Between a welding robot's tool flange and the bracket that holds its torch, one piece has to turn the joint through a right angle without losing the torch's position.

Origin: centre of the flange face; z away from the robot, x toward the torch, mm.
- Flange, drilled to ISO 9409-1-40-4-M6: 62 diameter, 10 thick; recess 25 H7, 5 deep; four M6 threads on a 40 circle at 45°; a 6 mm pin at x 20 that stands out by 8
- Bracket: flat face at x 44, y ±15, z 12 to 32; M6 screws at (y, z) (7, 19) and (−7, 25); 4 mm pins at (−9, 16) and (9, 28)
- Load: 80 N, for safety taken on the torch's axis, x 150
- The torch must return to its place after removal
- Spatter; it counts against the payload
- 600 a year

Position matters most, so both joints are located by fits and the screws only clamp. A block of 6061-T6, milled, gives accurate faces at right angles and little weight.

On the flange side a spigot of 24.96, 4 high, enters the 25 recess, and a reamed 6 mm hole, 9 deep, takes the pin. Four M6 pass right through. The body is 32 thick, which carries the side face down to the bracket's lower edge and puts its threads below the pin hole.

In plan the body follows the 62 mm flange, then narrows to a tongue 30 wide that ends at x 44. There are two M6 threads, 12 deep, and two reamed 4 mm holes for the pins.

The torch pulls at the bracket with 80 × 0.106 = 8.5 N m. Pivoting on the lower edge, the upper screw takes about 0.5 kN, far below its preload. The aluminium is left bare.

CAD program (CadQuery, mm):

```python
"""Torch adapter.

Drawn from the wrist's centre, 100 mm behind the flange face, with z toward the robot:
a point (x, y, z) of the brief lies here at (x, -y, -100 - z).
"""

import math
import cadquery as cq

FLANGE = 100


def spigot(bore):
    """The diameter that slides into a bore."""
    return bore - (0.04 if bore < 100 else 0.1)


def drilled_hole(d, depth, drill, drilled):
    """A blind hole from the origin down: d wide to its depth, then the drill's core and its tip."""
    r, core = d / 2, drill / 2
    profile = [(0, 0), (r, 0), (r, -depth), (core, -depth)]
    if drilled > depth:
        profile.append((core, -drilled))
    profile.append((0, -drilled - core * math.tan(math.radians(31))))
    return cq.Workplane("XZ").polyline(profile).close().revolve(360, (0, 0), (0, 1)).val()


TOOL_PCD, TOOL_PIN, TOOL_RECESS = 40, (20, 0), 25  # ISO 9409-1-40-4-M6
PIN_DEPTH = 5.5
ADAPTER_LOW, ADAPTER_X, TORCH_HALF = -132, 44, 15
ADAPTER_SCREWS, ADAPTER_DOWELS = [(-7, -119), (7, -125)], [(9, -116), (-9, -128)]
ADAPTER = [(ADAPTER_X, -TORCH_HALF), (ADAPTER_X, TORCH_HALF), (29, TORCH_HALF), (17, 31), (-31, 31), (-31, -31), (17, -31), (29, -TORCH_HALF)]
ADAPTER_RADII = [(ADAPTER_X, 2), (29, 6), (17, 18), (-31, 30)]  # x of the corners, radius

adapter = (
    cq.Workplane("XY", origin=(0, 0, ADAPTER_LOW))
    .polyline(ADAPTER)
    .close()
    .extrude(-FLANGE - ADAPTER_LOW)
)
for x, r in ADAPTER_RADII:
    adapter = adapter.edges("|Z").filter(lambda e: abs(e.Center().x - x) < 1e-4).fillet(r)

# flange face
flange_face = cq.Workplane("XY", origin=(0, 0, -FLANGE))
adapter = adapter.union(flange_face.circle(spigot(TOOL_RECESS) / 2).extrude(4))

# screw holes
adapter = adapter.copyWorkplane(flange_face).polarArray(TOOL_PCD / 2, 45, 360, 4).hole(6.6)

# pin hole
pin_hole = drilled_hole(6, 9.6, 5.8, 9.6)
adapter = (
    adapter.copyWorkplane(flange_face)
    .pushPoints([TOOL_PIN])
    .eachpoint(lambda place: pin_hole.moved(place), True, combine="cut")
)

# bracket threads
bracket_face = cq.Workplane("YZ", origin=(ADAPTER_X, 0, 0))
bracket_thread = drilled_hole(6, 12, 5, 15)
adapter = (
    adapter.copyWorkplane(bracket_face)
    .pushPoints(ADAPTER_SCREWS)
    .eachpoint(lambda place: bracket_thread.moved(place), True, combine="cut")
)

# bracket dowels
bracket_dowel = drilled_hole(4, PIN_DEPTH + 0.6, 3.8, PIN_DEPTH + 0.6)
adapter = (
    adapter.copyWorkplane(bracket_face)
    .pushPoints(ADAPTER_DOWELS)
    .eachpoint(lambda place: bracket_dowel.moved(place), True, combine="cut")
)

result = adapter
```
